At every push of a cleaner pen this reel winds in used thread and gives the click. It turns about y; heights are from the pen's axis.

- Thread: 0.2 mm, up to 5.2 m in all; wind in at least 4.5 mm a push.
- Axle: 3.4 mm at y = 5.45, narrowing 3 degrees a side toward -y. The carrier's walls are 5.8 mm from its centre.
- Drive: a 16-tooth pinion on the same axle turns 119 degrees and back. Its two opposite pawls lie at y = -2.75 to -1.25, and their free tips reach 4.5 mm from the axis. Seen from the -y side, with +x to the right and +z up, they drive the reel anticlockwise; at rest their tips stand 105 and 285 degrees anticlockwise from +x. Assemblers may mesh the pinion on any tooth, and each tooth shifts this rest by 22.5 degrees. The pinion's hub ends at y = -2.8.
- Detent: a stiff arm bears on the face at y = 5.2, with a nose that reaches 0.75 mm beyond it, 2.7 to 4.8 mm from the axis toward +z. The nose's steep side faces -x, 0.45 mm to the -x side of the axis. It must hold the reel while the pawls go back.

Requirement: 200,000 a year.

A quarter turn a push fits inside the pinion's 119 degrees and leaves room for play. On a 6 mm hub it winds π x 6.2/4 = 4.9 mm, above the 4.5 asked for, so the far cheek has four detent slots. Each is a 0.75 mm sheer drop at the end of a ramp; the arm falls off the edge and strikes the floor, which makes the click and blocks reverse turning.

The ratchet ring has 16 teeth, like the pinion and in step with the four slots. The pawls therefore rest 13 degrees behind a tooth, whichever tooth is meshed. Its crests are 4.2 mm from the axis, so the pawls bend by 0.3 mm when they skip.

The groove is 3.8 mm wide. All 5.2 m fills it to about 10.3 mm, inside cheeks of 10.8 mm. The thread is tied through a 0.5 mm eye in the hub. The reel is moulded in acetal, for wear and low friction.

The model, in CadQuery:

```python
"""Take-up reel."""

from math import cos, radians, sin, tan
import cadquery as cq

PLAY = 0.2
FLOOR_Y = 5.45
AXLE_D = 3.4
AXLE_TAPER = 3
CATCH = 0.5
CLICK = (2.1, 1.05, 0.75)
TAKEUP = (10.8, 6, -0.1)
STUB_D = 4.3
REEL_Y = 5.2
WINDING_Y = 3.7
CHEEK = 0.9
EYE_D = 0.5
CLICK_SLOTS, RATCHET_R, RATCHET_RAMP = 4, (4.2, 4.6), 7  # each push takes the take-up reel on by one slot, and gives one click
PAWL_Y = (-2.75, -1.25)
PAWL_ARC = 105
PAWL_LAG = 13  # degrees that the pawls rest behind their teeth
PINION_TEETH = 16
RATCHET_TEETH = PINION_TEETH  # so the pawls rest alike on whichever tooth the pinion meets the rack, and nothing needs timing


def flank(y):
    """The plane along the pen at y, drawn in x and z; it faces -y."""
    return cq.Workplane("XZ", origin=(0, y, 0))


def polar(r, angle):
    return r * cos(radians(angle)), r * sin(radians(angle))


def lean(height, draft):
    return height * tan(radians(draft))


def axle_bore(y):
    """The radius of a bore that runs on the tapered axle at y."""
    return (AXLE_D + PLAY) / 2 - lean(FLOOR_Y - y, AXLE_TAPER)


def reel(cheek_d, hub_d, near, end_y, count, *ramp):
    """Hub and cheeks about Y. Each slot in the far cheek is a sheer drop, from which the ramp's points lead out"""
    hub, rim, stub = hub_d / 2, cheek_d / 2, STUB_D / 2
    spool = (
        cq.Workplane("XY")
        .polyline([
            (axle_bore(REEL_Y), REEL_Y), (rim, REEL_Y), (rim, WINDING_Y + 0.1), (hub, WINDING_Y),
            (hub, near), (rim, near - 0.1), (rim, near - CHEEK),
            (stub, near - CHEEK), (stub - 0.05, end_y), (axle_bore(end_y), end_y),
        ])
        .close()
        .revolve(360, (0, 0, 0), (0, 1, 0))
    )
    slot = (
        cq.Workplane("XY", origin=(-CATCH, REEL_Y, stub + 0.15))
        .polyline([(0, 0), *ramp])
        .close()
        .extrude(rim)
    )
    for k in range(count):
        spool = spool.cut(slot.rotate((0, 0, 0), (0, 1, 0), k * 360 / count))
    return spool


cheek_d, hub_d, near = TAKEUP
crest, floor = RATCHET_R
ring_width = near - CHEEK - PAWL_Y[0]

takeup = reel(*TAKEUP, PAWL_Y[0], CLICK_SLOTS, (0, -CLICK[2]), (1.4, -CLICK[2]), (3.1, 0))

# ratchet ring
ring = flank(PAWL_Y[0]).circle(cheek_d / 2).circle(floor).extrude(-ring_width)
teeth = flank(PAWL_Y[0])
for k in range(RATCHET_TEETH):
    angle = PAWL_ARC + PAWL_LAG + k * 360 / RATCHET_TEETH
    teeth = teeth.polyline([
        polar(crest, angle),
        polar(floor + PLAY, angle),
        polar(floor + PLAY, angle + RATCHET_RAMP),
        polar(floor, angle + RATCHET_RAMP),
    ]).close()
takeup = takeup.union(ring.union(teeth.extrude(-ring_width)))

# the strand is drawn through this eye in the hub and tied
eye = (
    cq.Workplane("XY")
    .center(hub_d / 2 - 0.7, (near + WINDING_Y) / 2)
    .circle(EYE_D / 2)
    .extrude(hub_d / 2, both=True)
)
result = takeup.cut(eye)
```
